A toothed belt pulls a slide with up to 125 N. A fork on the slide reaches over one run of the belt, and this part must lock the belt in it.

Measure inward (into the loop) from the belt's face between its teeth, and down from the fork's roof.
- Belt: 15 mm wide, from 1.25 to 16.25 down; pitch 3, teeth 1.15 high and 2.1 wide. The fork's jaw backs it and squeezes it by 0.15.
- The roof is flat to 7.7 inward. From there a ramp runs down and away from the belt, 30° off vertical, to 9.5 down.
- Two M3 screws hang through slots in the roof, 4.5 inward and 8.4 apart, with their tips 8 down. Slackened, they can move 1.35 inward.
- The fork is 30 long. The opposite run's teeth are 17 inward, and a floor is 19 down.

Slackening the screws must free the belt. 240 a year.

The ramp suggests a wedge: the screws draw it up, the ramp pushes it into the belt, and the fork's roof stops it at the right squeeze.

It is milled from 6061, 27 mm long, with nine grooves, so each tooth takes 125/9 = 14 N. The grooves are 2.2 mm wide and 1.3 mm deep, a little more than the teeth.

Lowered by 2.3 mm, the wedge backs off 2.3 × tan 30° = 1.33 mm. Out of the jaw's squeeze, the teeth reach 1.15 + 0.15 = 1.3 mm inward, so the belt comes free on paper, but with only 0.03 mm to spare. Belt and milling vary by more than that, so as drawn the wedge can't be trusted to free the belt. The wedge reaches 16.5 mm down to cover the belt's whole width, and when lowered it still clears the floor by 0.2 mm.

To free the belt surely, the wedge must end at 16 mm down, and the slots and the holes round the screws' heads must let the screws move 1.6 mm inward. Lowered by 2.7 mm, it then backs off 2.7 × tan 30° = 1.56 mm, which leaves 0.26 mm to the teeth and 0.3 mm to the floor. It still grips 14.75 of the belt's 15 mm.

The M3 threads are 8.75 mm deep and leave about 1.7 mm of metal both to the tooth grooves and to the top of the ramp face. The block and its grooves sit 0.75 mm off the screws' middle.

CAD program (build123d, mm):

```python
"""Belt clamp. A toothed wedge: its screws draw it up the ramp and into the belt, until it seats on the fork's roof.

The roof lies at z = 1 and the belt's face between its teeth at y = 9.17; inward is -y."""

import math
from typing import NamedTuple
from build123d import *

DOWN = (0, 0, -1)
CUT = Mode.SUBTRACT
STANDING = (Align.CENTER, Align.CENTER, Align.MIN)
PITCH = {3: 0.5, 4: 0.7, 5: 0.8, 6: 1}
CAP = "ISO4762"


class Guide(NamedTuple):
    """A miniature profile rail and its carriage."""
    width: float
    height: float
    pitch: float
    seat: float
    top: float
    gap: float
    car_width: float
    car_length: float
    along: float
    across: float
    thread_depth: float


RAIL_12 = Guide(12, 8, 25, 3.5, 13, 3, 27, 34.7, 15, 20, 3.5)


class Screws(NamedTuple):
    """Like screws of one joint: where their heads bear, the way they point, and what they clamp before the thread."""
    kind: str
    d: int
    length: float
    way: tuple
    grip: float
    seats: list

    @property
    def mouths(self):
        return [Vector(point) + Vector(self.way) * self.grip for point in self.seats]


def row(count, pitch, middle=0):
    return [middle + (k - (count - 1) / 2) * pitch for k in range(count)]


def both(half):
    return -half, half


def at(origin, z_dir, x_dir=None):
    return Location(Plane(origin=origin, x_dir=x_dir or ((0, 1, 0) if z_dir[0] else (1, 0, 0)), z_dir=z_dir))


BELT_PITCH = 3
PULLEY_TEETH = 20
BELT_LAND = 0.38
BELT_TOOTH = 1.15
PULLEY_R = PULLEY_TEETH * BELT_PITCH / (2 * math.pi)
SADDLE_Z = (RAIL_12.top, RAIL_12.top + 7)
ANCHOR_ROOF = 1
WEDGE_TEETH = 9
WEDGE_Y = (-4, 1.5)
WEDGE_LOW = -15.5
WEDGE_ANGLE = 30
RAMP_Z = ANCHOR_ROOF - (WEDGE_Y[1] - WEDGE_Y[0]) / math.tan(math.radians(WEDGE_ANGLE))
CLAMP_SCREWS = Screws(CAP, 3, 20, DOWN, SADDLE_Z[0] - ANCHOR_ROOF, [(x, 4.7, SADDLE_Z[0]) for x in both(4.2)])


def block(x, y, z, mode=Mode.ADD):
    """A box between two values on each axis."""
    (x0, x1), (y0, y1), (z0, z1) = sorted(x), sorted(y), sorted(z)
    with Locations((x0, y0, z0)):
        Box(x1 - x0, y1 - y0, z1 - z0, align=Align.MIN, mode=mode)


def rounds(starts, way, d, length, mode=Mode.ADD):
    with Locations(*[at(start, tuple(way)) for start in starts]):
        Cylinder(d / 2, length, align=STANDING, mode=mode)


def drill(starts, way, d, depth):
    rounds(starts, way, d, depth, CUT)


def tapped_holes(screws, through=0):
    """Threads through a wall of that thickness, or blind: 1.5 pitches past the tip, on a core hole 2 pitches deeper."""
    pitch = PITCH[screws.d]
    depth = through or screws.length - screws.grip + 1.5 * pitch
    drill(screws.mouths, screws.way, screws.d, depth)
    if not through:
        drill(screws.mouths, screws.way, screws.d - pitch, depth + 2 * pitch)


def outline(points, plane=Plane.XY, holes=()):
    with BuildSketch(plane) as sketch:
        Polygon(*points, align=None)
        for hole in holes:
            Polygon(*hole, align=None, mode=CUT)
    return sketch.sketch


land, middle, length = PULLEY_R - BELT_LAND, BELT_PITCH / 4, WEDGE_TEETH * BELT_PITCH
section = [(WEDGE_Y[0], WEDGE_LOW), (land, WEDGE_LOW), (land, ANCHOR_ROOF), (WEDGE_Y[1], ANCHOR_ROOF), (WEDGE_Y[0], RAMP_Z)]
with BuildPart() as clamp:
    extrude(outline(section, Plane.YZ.offset(middle)), length / 2, both=True)
    for x in row(WEDGE_TEETH, BELT_PITCH, middle):  # grooves for the HTD 3M teeth
        block(row(2, 2.2, x), (land - BELT_TOOTH - 0.15, land), (WEDGE_LOW, ANCHOR_ROOF), CUT)
    tapped_holes(CLAMP_SCREWS)

result = clamp.part
```
